Two edge rails stiffen the thin floor plate of a small robot and back the walls of its battery box. We need 20 a year.

Datum: the underside of the floor plate, at mid-length on the robot's centre plane.
- The plate, 233 × 78 × 3 mm, has 3.5 mm holes for each rail at ±91 along its length, 31 from the centre plane.
- Foam pads on the battery box must be squeezed to a face 39.5 from the centre plane, between 7.4 and 17.4 above the datum.
- The pads press outward with 28 N in all.
- The wheels' inner faces are 240 apart.
- The body swings about an axis 32 above the datum, and nothing may lie more than 54 from that axis.
- Low mass is welcome, but the little there is should sit low.

One leg must lie under the plate and one must stand beside it, which is a stock angle. Aluminium 6063-T6, 19 × 19 × 1.5 mm, is sawn to 233 mm and drilled in a jig, with no bending.

The flat leg's underside is 1.5 mm below the datum, so the upright leg reaches 17.5 mm above it and just covers the pads. Its outer face is 41 mm from the centre plane. The lowest corner is then √(41² + 33.5²) = 52.9 mm from the swing axis, inside the 54 allowed. A 25 mm angle with its legs placed the same way would meet that limit too, but it puts metal higher for no gain.

Two 3.3 mm holes, 182 mm apart and 10 mm in from the outer face, take 3.2 mm rivets. Between them the 28 N bends the rail with only about 5 MPa.

The part in CadQuery (millimetres):

```python
"""Long angle. The origin is at mid-length on its outer bottom corner, 41 mm from the robot's centre plane and 1.5 mm below the datum; y runs inward, z up."""

import cadquery as cq

CRADLE_L = 233
CRADLE_W = 82
ANGLE_LEG, ANGLE_T = 19, 1.5
ANGLE_RIVET_X, ANGLE_RIVET_Y = 91, 31
RIVET_HOLE = 3.3

angle = (
    cq.Workplane("YZ")
    .polyline([
        (0, 0),
        (ANGLE_LEG, 0),
        (ANGLE_LEG, ANGLE_T),
        (ANGLE_T, ANGLE_T),
        (ANGLE_T, ANGLE_LEG),
        (0, ANGLE_LEG),
    ])
    .close()
    .extrude(CRADLE_L / 2, both=True)
    .copyWorkplane(cq.Workplane("XY", origin=(0, CRADLE_W / 2 - ANGLE_RIVET_Y, ANGLE_T)))
    .pushPoints([(-ANGLE_RIVET_X, 0), (ANGLE_RIVET_X, 0)])
    .hole(RIVET_HOLE)
)

result = angle
```
